The hub carries one wheel of a laden 360 kg robot and brings it the gearbox's torque. Needed: 1,200 a year.

All stations are along the axle, from the drive's mounting face.

- 86 to 109.8 mm: a double-row ball bearing, 30 mm bore, inner ring 38.7 mm across. It is the hub's only support.
- 112.5 to 119.5 mm: a rubber lip seal for a 40 mm shaft.
- The gearbox's output has a 36 mm shoulder, which bears on the bearing's inner ring at 86 mm, and from it a 20 mm stub, with a hexagon 17 mm across flats from 111 to 127 mm and an M14 thread beyond. Its flanged lock nut is 29.9 mm across.
- The wheel's disc is 6 mm thick, bears at 131 mm, has a 40.3 mm centre hole, and takes six M8 screws on a 76 mm circle.
- 115 N m of torque, often reversed, without lash.
- In a skid turn the ground pushes sideways with 412 N, 205 mm below the axle.
- Mud and water outside.

Torque that reverses at every turn would hammer a loose joint, so the hexagon in the hub is broached to 16.94 mm and pressed onto the gearbox's 17 mm. The M14 nut then clamps hub, bearing ring and output together. It sits in a 32 mm recess, inside the wheel's centring spigot.

The part is turned from C45. The bearing's seat is ground to 30.01 mm and ends at a 38 mm shoulder, just under the inner ring's size; a short cone leads up to the 40 mm track for the seal. The side force bends the hub most at that shoulder: 412 N × 205 mm / 2,127 mm³ = 40 MPa.

The flange is 92 mm across and 8 mm thick, which gives the six M8 threads a full diameter of depth. Six 18 mm holes between them save weight. A 40 mm spigot, 5.5 mm long, centres the wheel, so the screws only have to clamp. Zinc protects the rest, with the fits and the seal's track masked.

The seal runs in mud, and as turned, C45 is soft: grit under the lip would groove the track until the seal leaks. So the track is induction-hardened to at least 55 HRC from 112 to 120 mm, then plunge-ground to Ra 0.2 to 0.8 µm. The hardening comes before the hexagon is broached and the bearing's seat is ground, because its heat could spoil both fits.

The part in build123d (millimetres):

```python
"""Wheel hub."""

import math
from build123d import *

LEAD = 0.5  # lead-in chamfer
LARGE = (30, 62, 23.8, 38.7)
LARGE_JOURNAL = LARGE[0] + 0.01
WHEEL_BEARING_AT = 86
STUB_D = 20
HEX = 17
HEX_SEAT = 16.94
HEX_AT = 111
SEAL_D = 40
FLANGE_AT, FLANGE_T, FLANGE_D, WHEEL_PCD, PILOT_D, PILOT_L = 123, 8, 92, 76, 40, 5.5
NUT_AT, NUT_RECESS, LIGHT_D, LIGHT_PCD = 128.5, 32, 18, 66
PILOT_END = FLANGE_AT + FLANGE_T + PILOT_L


def polar(pcd, count, start=0):
    return [(pcd / 2 * math.cos(a), pcd / 2 * math.sin(a)) for a in (math.radians(start + k * 360 / count) for k in range(count))]


WHEEL_HOLES = polar(WHEEL_PCD, 6)
LIGHT_HOLES = polar(LIGHT_PCD, 6, 30)


def outline(points, plane=Plane.XY):
    """A polygon; a third number in a point rounds that corner."""
    with BuildSketch(plane) as shape:
        corners = [p[:2] for p in points]
        clockwise = sum(a[0] * b[1] - a[1] * b[0] for a, b in zip(corners, corners[1:] + corners[:1])) < 0
        Polygon(*(corners[::-1] if clockwise else corners), align=None)
        for x, y, radius in (p for p in points if len(p) == 3):
            fillet(shape.vertices().sort_by_distance((x, y))[0], radius)
    return shape.sketch


def chamfered(points):
    """The corners of a turned section (radius, z); a third number in a point chamfers that corner."""
    corners = []
    for before, point, after in zip(points[-1:] + points, points, points[1:] + points[:1]):
        if len(point) == 2:
            corners.append(point)
            continue
        for other in (before, after):
            share = point[2] / math.dist(point[:2], other[:2])
            corners.append((point[0] + (other[0] - point[0]) * share, point[1] + (other[1] - point[1]) * share))
    return corners


def turned(points):
    return outline(chamfered(points), Plane.XZ)


def circles(points, d, plane=Plane.XY):
    with BuildSketch(plane) as holes:
        with Locations(*points):
            Circle(d / 2)
    return holes.sketch


def hexagon(across, z=0):
    with BuildSketch(Plane.XY.offset(z)) as shape:
        RegularPolygon(across / 2, 6, major_radius=False)
    return shape.sketch


def pierce(points, d, plane=Plane.XY, reach=300):
    """Through holes in the piece being built."""
    extrude(circles(points, d, plane), reach, both=True, mode=Mode.SUBTRACT)


def wheel_hub_section():
    low, shoulder, face = WHEEL_BEARING_AT + 0.5, WHEEL_BEARING_AT + LARGE[2], FLANGE_AT + FLANGE_T
    return [(STUB_D / 2 + 0.02, low, LEAD), (LARGE_JOURNAL / 2, low, LEAD), (LARGE_JOURNAL / 2, shoulder), (SEAL_D / 2 - 1, shoulder), (SEAL_D / 2, shoulder + 2), (SEAL_D / 2, FLANGE_AT), (FLANGE_D / 2, FLANGE_AT, LEAD), (FLANGE_D / 2, face, LEAD),
            (PILOT_D / 2, face), (PILOT_D / 2, PILOT_END, 1), (NUT_RECESS / 2, PILOT_END), (NUT_RECESS / 2, NUT_AT), (HEX / 2 - 0.1, NUT_AT), (HEX / 2 - 0.1, HEX_AT + 2), (STUB_D / 2 + 0.02, HEX_AT + 0.5)]


with BuildPart() as hub:
    revolve(turned(wheel_hub_section()))  # the seal's track, z = 112 to 120, is induction-hardened to at least 55 HRC, then plunge-ground to Ra 0.2 to 0.8
    extrude(hexagon(HEX_SEAT, HEX_AT), NUT_AT - HEX_AT, mode=Mode.SUBTRACT)  # tight on the gearbox output's hexagon, so that it has no lash
    pierce(WHEEL_HOLES, 8)  # tapped M8
    pierce(LIGHT_HOLES, LIGHT_D)

result = hub.part
```
